On the gearbox shaft of a wheel drive, this piece drives a 06B-1 chain to a 32-tooth sprocket, which should turn at 88 rpm when the shaft turns at 217. All positions are from the shaft's shoulder. The shaft is 12 mm across and 25 mm long, with a 4 mm key that stands 1.5 mm proud from 1 to 23 mm. The chain's middle is at 12 mm. A supporting bearing of 25 x 37 x 7 lies from 20 to 27 mm and also keeps the sprocket from moving outward. Four screw heads on a 40 mm circle, each 9.5 mm across, stand up to 3.75 mm. Peak torque is 17.3 Nm, with grit and oil about. An outdoor robot has four such drives, and 160 sprockets are made a year.

32 × 88 / 217 gives 13 teeth, with a pitch radius of 19.9 mm, so the chain pulls 17.3 / 0.0199 = 870 N at peak. So few teeth each meet the chain often, and the key presses with 17.3 Nm / 6 mm = 2.9 kN on 18 by 1.5 mm, about 107 MPa. Both point to steel, and I take C45.

The piece is one stepped sleeve, 27 mm long. Its first part is 25 mm across, because the screw heads leave a free circle of 30.5 mm. The 5.2 mm toothed rim follows, with tips of 44 mm. Then comes a 28 mm shoulder, which stays inside the chain's plates and bears on the bearing's inner ring. The end is a journal of 25.01 mm, ground for a press fit.

Bore and journal are turned in one chucking so that they run true to each other. The keyway is broached right through and leaves 4.7 mm of metal under the bearing. Zinc keeps rust off. Even 5 µm of it would bring a finished journal to 25.02 mm, past the 25.015 mm of k6, so the bore is plugged for plating and the journal is ground afterwards, on a mandrel in that bore.

The part in build123d (millimetres):

```python
"""Motor sprocket."""

import math
from build123d import *

CHAIN_X = 127
PITCH = 9.525
ROLLER_D = 6.35
TOOTH_W = 5.2
SMALL_TEETH = 13
SEAT_R, SEAT_ANGLE, FLANK_R = 3.25, 130, 14
SPROCKET_X = CHAIN_X - TOOTH_W / 2
PINION_X, PINION_HUB_D, PINION_SHOULDER_D = 115, 25, 28
PINION_BEARING_X, PINION_BEARING, PINION_JOURNAL_D = 135, (25, 37, 7), 25.01  # 6805-2RS on k6
SHAFT_D = 12
EDGE = 0.3
SMALL_KEY = 4
SMALL_HUB_KEY_DEPTH = 1.8
LEAD_IN = 0.5


def polar(radius, angle):
    return Vector(radius, 0).rotate(Axis.Z, angle)


def chamfered(section):
    """A turned section's corners (diameter, z, chamfer) as plain points (diameter, z)."""
    points = []
    for k, (d, z, *edge) in enumerate(section):
        if not edge:
            points.append((d, z))
            continue
        for other in (section[k - 1], section[(k + 1) % len(section)]):
            way = Vector((other[0] - d) / 2, other[1] - z).normalized() * edge[0]
            points.append((round(d + 2 * way.X, 4), round(z + way.Y, 4)))
    return points


def turned(section):
    with BuildPart(mode=Mode.PRIVATE) as body:
        with BuildSketch(Plane.XZ):
            Polygon(*[(d / 2, z) for d, z in chamfered(section)], align=None)
        revolve(axis=Axis.Z)
    return body.part


def pitch_radius(teeth):
    return PITCH / 2 / math.sin(math.pi / teeth)


def tip_diameter(teeth):
    return round(2 * pitch_radius(teeth) + 0.7 * ROLLER_D)


def tooth_gap(teeth):
    """Half of the ISO 606 gap on +x: its root, where seat and flank meet, the flank's centre, and the flank's end outside the tips."""
    roller, way = Vector(pitch_radius(teeth), 0), 180 - SEAT_ANGLE / 2 + 45 / teeth
    centre = roller + polar(SEAT_R + FLANK_R, way)
    return roller - Vector(SEAT_R, 0), roller + polar(SEAT_R, way), centre, centre + polar(FLANK_R, way - 180 + 24)


def tooth_gaps(teeth):
    root, meet, centre, end = tooth_gap(teeth)
    with BuildSketch() as gap:
        with BuildLine():
            RadiusArc(root, meet, SEAT_R)
            RadiusArc(meet, end, -FLANK_R)
            Polyline(end, (end.X + 2, end.Y), (end.X + 2, 0), root)
        make_face()
        mirror(about=Plane.XZ)
    with BuildSketch() as gaps, PolarLocations(0, teeth):
        add(gap.sketch)
    return gaps.sketch


def tooth_rim(teeth, z):
    """The rim of a sprocket from z up, thinned toward the tips so that the chain finds them."""
    tip = tip_diameter(teeth)
    return [(tip - 8, z), (tip, z + 0.8), (tip, z + TOOTH_W - 0.8), (tip - 8, z + TOOTH_W)]


PINION_TEETH_Z, PINION_SHOULDER = SPROCKET_X - PINION_X, PINION_BEARING_X - PINION_X
PINION_L = PINION_SHOULDER + PINION_BEARING[2]


def motor_sprocket_section():
    """z = 0 bears on the gearbox shaft's shoulder; the other end runs in the supporting bearing, which keeps it there."""
    return [(SHAFT_D, 0, LEAD_IN), (PINION_HUB_D, 0, LEAD_IN), (PINION_HUB_D, PINION_TEETH_Z), *tooth_rim(SMALL_TEETH, PINION_TEETH_Z), (PINION_SHOULDER_D, PINION_TEETH_Z + TOOTH_W),
            (PINION_SHOULDER_D, PINION_SHOULDER, EDGE), (PINION_JOURNAL_D, PINION_SHOULDER), (PINION_JOURNAL_D, PINION_L, LEAD_IN), (SHAFT_D, PINION_L, LEAD_IN)]


def keyway(bore, width, depth, length):
    with BuildPart(mode=Mode.PRIVATE) as way:
        Box(bore / 2 + depth, width, length, align=(Align.MIN, Align.CENTER, Align.MIN))
    return way.part


with BuildPart() as sprocket:
    add(turned(motor_sprocket_section()))
    extrude(Pos(Z=PINION_TEETH_Z) * tooth_gaps(SMALL_TEETH), TOOTH_W, dir=(0, 0, 1), mode=Mode.SUBTRACT)
    add(keyway(SHAFT_D, SMALL_KEY, SMALL_HUB_KEY_DEPTH, PINION_L), mode=Mode.SUBTRACT)

result = sprocket.part
```
